- A quadcopter stands on four of these, one under each arm; 800,000 are needed a year.
- Datum: the craft's centre on the ground; s runs outward under the arm, z up.
- The arm's seat is a flat facing down at z = 110 mm, 36 x 20 mm, centred on s = 75.
- The seat has holes for 2 mm tapping screws at s = 64.5 and 82, and an open well about 5.4 mm wide at s = 72.
- The ground contact should lie between s = 120 and 160 mm, for a steady stand.
- Worst landing: 23 N upward on one leg.
- Short grass and hard ground, 0 to 40 °C. It takes the first knock in a crash, and the owner replaces it with a small screwdriver.

The leg should bend and survive rather than crack, so it is PC-ABS, injection moulded.

It is a channel, open toward the craft, with 2.1 mm walls and a rounded back. That gives depth without thick sections. The channel is 32 mm deep at the seat and 11 mm near the foot, following the bending moment. With 23 N at the toe, s = 153, the section 74 mm up carries 1,140 N mm. Square to its slope, the side walls give 96 mm³, or 12 MPa. Three cross ribs tie the side walls.

A 3.4 mm flange lies on the seat and takes both screws. The same load pulls the inner screw with about 48 N. A 5 mm peg enters the well and places the leg before the screws go in.

The flange's underside is drafted by 0.7 degrees, since the mould's core is drawn toward the craft. The screw heads bear straight on this face: 0.7 degrees off square is 0.05 mm across a 3.8 mm head. Round seats, level at z = 106.4 mm, would be square to the screws, but the inner one would stand 0.25 mm below the drafted face, and the core would catch behind it.

The foot is 26 x 24 mm, so it stands on grass instead of sinking in. Its sole slopes by 1.5 degrees from the heel both ways, for draft.

The model, in CadQuery:

```python
"""Leg."""

import math
import cadquery as cq


def tan(angle):
    return math.tan(math.radians(angle))


SEAM_Z = 143
CLEAR_D = 2.3
WELL_D = 4.6
ARM_WELLS = [(72, 0), (143, 0)]
SEAT_Z = -33
LEG_SCREWS = (64.5, 82)
LEG = [(3, 135, 146, 5.4), (14, 132.5, 143, 5), (32, 125.5, 136.5, 5), (54, 112.5, 125, 5.4), (74, 96, 111, 6.2),
       (88, 82, 101.5, 7.2), (100, 69, 95, 8.3), (SEAM_Z + SEAT_Z, 59, 91, 9)]
LEG_WALL, LEG_FLANGE, LEG_RIBS = 2.1, 3.4, (30, 55, 78)
FOOT_IN, FOOT_OUT, FOOT_W, FOOT_T = 8, 18, 24, 4.4


def post(x, y, d, tip, root, draft=0.7):
    """A round post, d across at the height tip, that thickens toward the height root."""
    high = abs(root - tip)
    plane = cq.Plane(origin=(x, y, tip), xDir=(0.8, 0.6, 0), normal=(0, 0, root - tip))
    if draft:
        boss = cq.Solid.makeCone(d / 2, d / 2 + high * tan(draft), high)
    else:
        boss = cq.Solid.makeCylinder(d / 2, high)
    return boss.moved(cq.Location(plane))


def prism(corners, reach):
    """A polygon on the XZ plane, drawn out by reach to both sides."""
    return cq.Workplane("XZ").polyline(corners).close().extrude(reach, both=True)


def leg_body(wall=0.0, past=0.0):
    """The leg's loft: a round back and drafted sides. With wall and past it is the channel, which runs past the open edge."""
    sections = []
    for z, edge, back, half in LEG:
        edge, back, half = edge - past, back - 1.15 * wall, half - wall + past * tan(2)
        r = (half - (back - edge) * tan(2)) / (1 - tan(2))
        sections.append(
            cq.Workplane("XY", origin=(0, 0, z))
            .moveTo(edge, half)
            .lineTo(back - r, r)
            .threePointArc((back, 0), (back - r, -r))
            .lineTo(edge, -half)
            .close()
            .val()
        )
    return cq.Workplane(obj=cq.Solid.makeLoft(sections))


def leg_channel():
    top, slope = LEG[-1][0] - LEG_FLANGE, tan(0.7)
    webs = [[(z_s - 25, z - 0.5), (z_s + 15, z - 0.5 - 40 * slope), (z_s + 15, z + 0.5 + 40 * slope), (z_s - 25, z + 0.5)]
            for z, z_s in zip(LEG_RIBS, (135, 121, 102))]
    flange = [(50, top + 0.25), (100, top + 0.25 - 50 * slope), (100, top + 5), (50, top + 5)]  # the screw heads bear on its drafted underside
    sole = [(120, 0), (150, 0), (150, FOOT_T + 0.4), (120, FOOT_T)]
    channel = leg_body(LEG_WALL, 3)
    for corners in (*webs, flange, sole):
        channel = channel.cut(prism(corners, 12))
    return channel


def leg_fixings():
    """Screw holes, and the core of the peg."""
    top = LEG[-1][0]
    return [post(s, 0, CLEAR_D, top - LEG_FLANGE - 0.2, top, 0) for s in LEG_SCREWS] + [post(ARM_WELLS[0][0], 0, 2.6, top, top + 2.5)]


heel, top = LEG[0][1], LEG[-1][0]
fall = 20 * tan(1.5)  # draft of sole and instep, both ways from the heel
side_view = [(-20, fall), (0, 0), (20, fall), (20, FOOT_T - 3 * fall), (0, FOOT_T), (-20, FOOT_T - 3 * fall)]
leg = (
    cq.Workplane("XY")
    .moveTo(heel, -FOOT_W / 2)
    .ellipseArc(FOOT_OUT, FOOT_W / 2, -90, 90)
    .ellipseArc(FOOT_W / 2, FOOT_IN, 0, 180, rotation_angle=90)
    .close()
    .extrude(FOOT_T)
    .intersect(prism([(heel + s, z) for s, z in side_view], 20))
)
leg = (
    leg.edges()
    .filter(lambda e: e.geomType() != "LINE" and e.Center().z > FOOT_T / 2)
    .fillet(1)
    .union(leg_body())
    .union(cq.Workplane(obj=post(ARM_WELLS[0][0], 0, WELL_D + 0.4, top + 2.5, top, 2)))
    .cut(leg_channel())
)
for fixing in leg_fixings():
    leg = leg.cut(cq.Workplane(obj=fixing))

result = leg
```
